Along both upper edges of an instrument's housing, a part is needed that joins the front bezel to the rear panel, 257.5 mm apart, and holds the edges of the top and side covers without visible screws. Measured inwards from the planes of the housing's top and side, the covers are 1.2 mm sheet with 0.07 mm of paint on each face, their outer faces lie 1.0 mm in, and their edges stop 12.8 mm short of the corner where the planes meet; the top cover slides in from the rear, and the side cover is lifted in from 4 mm below. Bezel and rear panel each have a screw hole of just over 3 mm, 10.5 mm inside both planes, the bezel's corner is cut off at 45° by 12 mm, and the inner frame ends 20 mm below the top; 3,000 a year, wiped with 70% ethanol.

The same section is needed over the whole length, with two narrow slots in it. That is an extrusion: 6063 aluminium, sawn to 257.5 mm and anodised. The section is symmetrical about its diagonal, so one strip fits left and right.

The outer face continues the bezel's 45° corner. On each side of it a slot 1.7 mm wide takes the painted cover of 1.34 mm with 0.36 mm to spare. The slots are 3 mm deep at the outer lip, and the covers reach 2.7 mm in. The side cover therefore comes free when it is lowered by 4 mm. The outer lips are 0.9 mm thick and the inner ones 1.2 mm; the lower of these reaches 17 mm down, 3 mm clear of the frame.

A screw port of 2.3 mm bore runs along the inside, on the axis of the neighbours' holes, and takes a 2.9 mm tapping screw at each end without drilling. It is open along one side by 1.2 mm, so the die needs no core for a closed hollow.

CAD program (CadQuery, mm):

```python
"""Edge strip. The origin is the housing's corner; slots take the top and side covers."""

import cadquery as cq

HALF, TOP, DEPTH, CORNER = 85.5, 362, 259, 12
COVER_T = 1.2
LIP = 0.9
PORT_X, PORT_Z = 75, 351.5  # screw port of the edge strips
CHEEK_T = 1.5
REAR_Y = DEPTH - CHEEK_T

slot, port = LIP + COVER_T + 0.5, (PORT_X - HALF, PORT_Z - TOP)
half = [(0, -CORNER), (0, -15.5), (-LIP, -15.5), (-LIP, -12.5), (-slot, -12.5), (-slot, -17), (-slot - 1.2, -17), (-slot - 1.2, -11.5)]
port_plane = cq.Plane(origin=(port[0], port[1], 0), xDir=(1, 1, 0), normal=(0, 0, 1))

boss = (
    cq.Workplane(port_plane)
    .circle(2.7)
    .extrude(REAR_Y / 2, both=True)
    .moveTo(2.5, 0)
    .rect(5, 2.6)
    .extrude(REAR_Y / 2, both=True)
)
bore = (
    cq.Workplane(port_plane)
    .circle(1.15)
    .extrude(REAR_Y / 2, both=True)
    .moveTo(-1.5, 0)
    .rect(3, 1.2)
    .extrude(REAR_Y / 2, both=True)
)
strip = (
    cq.Workplane("XY")
    .polyline([(y, x) for x, y in half] + half[::-1])
    .close()
    .extrude(REAR_Y / 2, both=True)
    .union(boss)
    .cut(bore)
)

result = strip
```
